Small worm wheel for the finger joints of a robotic hand, 300 a year.

- Worm: hardened steel, single start, 5.4 mm outside and 3.6 mm root diameter, 1.26 mm lead, 5° lead angle, 20° flanks; centre distance 6.3 mm.
- Ratio 20:1; play at the teeth about 0.04 mm.
- Pin: 3 mm, with a flat 1.1 mm from its centre; it must turn with the wheel.
- Sideways, the wheel runs between two bush faces 4.6 mm apart, with the worm's axis midway.
- A ring magnet, 7 mm outside, 5 mm inside and 0.7 mm thick, sits on one side, concentric, and must not touch the bush.
- Radial room: 4.8 mm from the axis.
- Torque up to 0.85 N m near standstill; travel 115°; greased.

0.85 N m at a pitch radius of 4.0 mm puts about 210 N on one or two teeth of module 0.4. Straight teeth would touch the round worm at a point, so these are throated: they wrap it for 1.1 mm to each side of its middle and touch along lines. Hobbing cuts that form directly. Phosphor bronze runs well on hard steel and makes the wheel, not the worm, the wearing part.

The blank is turned and its bore broached with a flat for the torque. The bore is 0.01 mm under the pin, a light press that removes rattle.

The hub is 4.5 mm long and leaves 0.05 mm at each bush. The toothed rim reaches 1.8 mm to one side of the middle but only 1.3 mm to the other. There the 4.94 mm hub centres the magnet, which on a 0.1 mm bond stays 0.15 mm below the hub's end.

The part in CadQuery (millimetres):

```python
"""Finger wheel."""

import math
import cadquery as cq

MODULE, PRESSURE_ANGLE, LEAD_ANGLE, BACKLASH = 0.4, 20, 5, 0.04
WORM_D = 5.4
WORM_ROOT = 3.6
WORM_LEAD = 1.26
WORM_GAP = 0.28
WHEEL_FACE, WHEEL_HUB = (-1.8, 1.3), 2.25
HOLLOW, HOLLOW_STEPS = 1.1, 3  # the teeth wrap the worm so far to each side, and run straight on from there
MAGNET_PLAY = 0.06
FINGER_PIN = dict(d=3, flat=1.1)
PIN_LEAD = 0.2
WHEEL_PRESS = 0.01
LEAD_IN = 0.3
SMALL = dict(teeth=20, centres=6.3, hub=5, pin=FINGER_PIN)


def keyed(d, flat):
    """A round section with one flat, toward +x."""
    y = math.sqrt((d / 2) ** 2 - flat ** 2)
    return cq.Workplane("XY").moveTo(flat, -y).lineTo(flat, y).threePointArc((-d / 2, 0), (flat, -y)).close()


def lead_in(z, d, size=LEAD_IN):
    return cq.Solid.makeCone(d / 2, d / 2 + size, size, cq.Vector(0, 0, z - size), cq.Vector(0, 0, 1))


def keyed_bore(body, pin, half_length, press):
    """The pin comes in from +z."""
    bore = keyed(pin["d"] - press, pin["flat"]).extrude(half_length, both=True)
    return body.cut(bore).cut(cq.Workplane(obj=lead_in(half_length, 2 * (pin["flat"] + PIN_LEAD - LEAD_IN))))


def pitch_radius(size):
    return MODULE * size["teeth"] / math.cos(math.radians(LEAD_ANGLE)) / 2


def throat(z):
    """How much further out the teeth are cut at z beside the worm's middle."""
    return WORM_D / 2 - math.sqrt((WORM_D / 2) ** 2 - z ** 2)


def tooth_flank(size, z, side):
    """Radius and angle of a flank's foot, middle and tip, z beside the worm's middle: where the worm's thread touches as the two roll together."""
    rise, slope = WORM_LEAD / 2 / math.pi, math.tan(math.radians(PRESSURE_ANGLE))
    rolling = size["teeth"] * rise

    def touch(x):
        depth = size["centres"] - x
        radius = math.hypot(depth, z)
        thread = rise * math.atan2(z, depth) + side * ((WORM_GAP - BACKLASH) / 2 + (radius - WORM_ROOT / 2) * slope)
        y = (rolling - x) / (rise * z / radius ** 2 - side * slope * depth / radius)
        return math.hypot(x, y), math.atan2(y, x) - (y - thread) / rolling

    foot = tip = size["centres"] - WORM_D / 2 + throat(z)
    while touch(tip)[0] < pitch_radius(size) + MODULE:
        tip += 0.001
    return [touch(x) for x in (foot, (foot + 2 * tip) / 3, tip)]


def toothing(size, z):
    """The teeth in one plane, the first one on +x, with round roots."""
    step, root = 2 * math.pi / size["teeth"], size["centres"] - WORM_D / 2 + throat(z) - MODULE / 4
    rising, falling = tooth_flank(size, z, -1), tooth_flank(size, z, 1)[::-1]
    at = lambda k, r, angle: (r * math.cos(k * step + angle), r * math.sin(k * step + angle))
    sketch = cq.Workplane("XY", origin=(0, 0, z)).moveTo(*at(0, *rising[0]))
    for k in range(size["teeth"]):
        sketch = (
            sketch.threePointArc(at(k, *rising[1]), at(k, *rising[2]))
            .lineTo(*at(k, *falling[0]))
            .threePointArc(at(k, *falling[1]), at(k, *falling[2]))
            .threePointArc(at(k + 0.5, root, (falling[-1][1] + rising[0][1]) / 2), at(k + 1, *rising[0]))
        )
    return sketch.close()


size = SMALL

levels = [toothing(size, HOLLOW * k / HOLLOW_STEPS) for k in range(-HOLLOW_STEPS, HOLLOW_STEPS + 1)]
twist = math.degrees(math.tan(math.radians(LEAD_ANGLE)) / pitch_radius(size))
run_out = lambda level, by: level.rotate((0, 0, 0), (0, 0, 1), twist * by).translate((0, 0, by))
sections = [run_out(levels[0], WHEEL_FACE[0] + HOLLOW), *levels, run_out(levels[-1], WHEEL_FACE[1] - HOLLOW)]

teeth = cq.Workplane(obj=cq.Solid.makeLoft([section.val() for section in sections], True))
hub = cq.Workplane("XY").circle((size["hub"] - MAGNET_PLAY) / 2).extrude(WHEEL_HUB, both=True)
wheel = keyed_bore(teeth.union(hub), size["pin"], WHEEL_HUB, WHEEL_PRESS)

result = wheel
```
